Needed: a small anchor, fitted outside a side plate, that lets a mechanic tension a rubber track with a hexagon key. The datum is the idler axle's normal centre on the plate's outer face; "up" is the tightening direction.

- The axle end is 12 mm in diameter, stands 13 mm out of the plate and has an M6 thread across it, 7.5 mm from the plate, in line with the travel.
- The axle moves from 8 mm down to 3 mm up.
- The plate has one M6 thread, 52 mm down.
- The belt pulls the axle down with 630 N.
- The outer plate has no other tie to the axle, and this part must provide one.
- No screw head may stand proud of the outer face.
- Wet stairs and knocks.
- 400 a year.

The simplest tensioner is a screw that draws the axle upward, so the block must reach past the axle and give the screw head a seat. That seat is 18 mm above the axle's centre, with 8.8 mm of metal between it and the pocket.

The pocket is 12.4 mm wide and 13.5 mm deep. It covers the whole axle travel and leaves a 2.5 mm floor outside. With 5.8 mm walls in a 24 x 16 mm block, the 630 N pull gives under 4 MPa, so aluminium is ample. The tension screw crosses the axle inside the block, which ties the outer plate to the axle.

One countersunk M6 screw holds the block, its head 1.5 mm below the surface. The axle in the pocket keeps the block from turning. Flat bar, milled and drilled, suits 400 a year.

The part in build123d (millimetres):

```python
"""Tensioner. Its origin is the plate's M6 thread at the outer face, 52 below the brief's datum; y points up, z out of the plate."""

import math
from collections import namedtuple
from build123d import *

AXLE_D = 12
TENSION_SPAN, TENSION_BACK, TENSION_ON = 52, 8, 3
BLOCK_WIDTH, BLOCK_THICK, BLOCK_END, BLOCK_SLOT_DEPTH, BLOCK_SCREW_Z, BLOCK_SUNK = 24, 16, 70, 13.5, 7.5, 1.5
CLEARANCE = {3: 3.4, 4: 4.5, 5: 5.5, 6: 6.6, 8: 9}
SUNK_HEAD = {3: (6.72, 1.86, 2), 4: (8.96, 2.48, 2.5), 5: (11.2, 3.1, 3), 6: (13.44, 3.72, 4)}
Y = Vector(0, 1, 0)
Z = Vector(0, 0, 1)


def polar(r, angle, centre=(0, 0)):
    return (centre[0] + r * math.cos(math.radians(angle)), centre[1] + r * math.sin(math.radians(angle)))


def heading(a, b):
    return math.degrees(math.atan2(b[1] - a[1], b[0] - a[0]))


Bore = namedtuple("Bore", "at along d depth kind sink pitch", defaults=("plain", 0, 0))


def clear(at, along, m, depth):
    return Bore(at, along, CLEARANCE[m], depth)


def tap_drill(hole):
    return round(hole.d - hole.pitch + 0.01, 1)


def cut_holes(holes):
    """Cuts the holes out of the part that is being built; a blind thread has three pitches of drilled hole under it, a blind reamed hole the drill's point."""
    tools = []
    for hole in holes:
        plane = Plane(Vector(hole.at), z_dir=hole.along)
        tool = Solid.make_cylinder(hole.d / 2, hole.depth, plane)
        if hole.kind == "blind tapped":
            tool = tool.fuse(Solid.make_cylinder(tap_drill(hole) / 2, hole.depth + 3 * hole.pitch, plane))
        if hole.kind == "blind reamed":
            drill = hole.d - 0.3
            tool = tool.fuse(Solid.make_cylinder(drill / 2, hole.depth + 0.5, plane), Solid.make_cone(drill / 2, 0, 0.3 * drill, plane.offset(hole.depth + 0.5)))
        if hole.sink:
            cone = Solid.make_cone(hole.sink / 2, hole.d / 2, (hole.sink - hole.d) / 2, plane)
            tool = cone if hole.kind == "lead-in" else tool.fuse(cone)
        tools.append(tool)
    add(tools, mode=Mode.SUBTRACT)


def outline(points):
    """A face through corners (x, y) or (x, y, radius)."""
    corners = []
    for before, here, after in zip([points[-1], *points], points, [*points[1:], points[0]]):
        p = Vector(*here[:2])
        if len(here) == 2 or not here[2]:
            corners.append((p,))
            continue
        a, b = (Vector(*before[:2]) - p).normalized(), (Vector(*after[:2]) - p).normalized()
        half = math.acos(a.dot(b)) / 2
        reach = here[2] / math.tan(half)
        corners.append((p + a * reach, p + (a + b).normalized() * (here[2] / math.sin(half) - here[2]), p + b * reach))
    edges = []
    for corner, following in zip(corners, [*corners[1:], corners[0]]):
        if len(corner) == 3:
            edges.append(Edge.make_three_point_arc(*corner))
        if (following[0] - corner[-1]).length > 1e-6:
            edges.append(Edge.make_line(corner[-1], following[0]))
    return upward(Face(Wire(edges)))


def upward(face):
    return face if face.normal_at().Z > 0 else -face


def wraps(circles):
    """A band that runs anticlockwise round circles (centre, radius; negative if it passes inside): the angles of its outward normal where it meets and leaves each."""
    normals = [heading(a, b) - 90 + math.degrees(math.asin((ra - rb) / math.dist(a, b))) for (a, ra), (b, rb) in zip(circles, [*circles[1:], circles[0]])]
    return [(on, on + ((off - on) % 360 if r > 0 else -((on - off) % 360))) for (_, r), on, off in zip(circles, [normals[-1], *normals], normals)]


def band(circles):
    """The face inside such a band."""
    arcs = [[polar(r, a, c) for a in (on, (on + off) / 2, off)] for (c, r), (on, off) in zip(circles, wraps(circles))]
    edges = []
    for arc, following in zip(arcs, [*arcs[1:], arcs[0]]):
        edges += [Edge.make_three_point_arc(*arc), Edge.make_line(arc[2], following[0])]
    return upward(Face(Wire(edges)))


def upwards(face, z0, z1, mode=Mode.ADD):
    """Extrudes a plan outline (x, y), or a list of them, from z0 to z1."""
    return extrude([Pos(0, 0, z0) * f for f in (face if isinstance(face, list) else [face])], z1 - z0, dir=Z, mode=mode)


def panel(x0, x1, y0, y1, r=0):
    return outline([(x0, y0, r), (x1, y0, r), (x1, y1, r), (x0, y1, r)])


def slot(a, b, wide):
    return band([(a, wide / 2), (b, wide / 2)])


def tensioner_outline():
    r = BLOCK_WIDTH / 2
    return slot((0, 0), (0, BLOCK_END + 1.5 - r), BLOCK_WIDTH).intersect(panel(-r, r, -r, BLOCK_END)).faces()[0]


def tensioner_slot():
    return slot((0, TENSION_SPAN - TENSION_BACK), (0, TENSION_SPAN + TENSION_ON), AXLE_D + 0.4)


def tensioner_holes():
    return [Bore((0, 0, BLOCK_THICK), -Z, CLEARANCE[6], BLOCK_THICK, sink=SUNK_HEAD[6][0] + 2 * BLOCK_SUNK), clear((0, BLOCK_END, BLOCK_SCREW_Z), -Y, 6, BLOCK_END - TENSION_SPAN)]


with BuildPart() as part:
    upwards(tensioner_outline(), 0, BLOCK_THICK)
    upwards(tensioner_slot(), 0, BLOCK_SLOT_DEPTH, Mode.SUBTRACT)
    cut_holes(tensioner_holes())

result = part.part
```
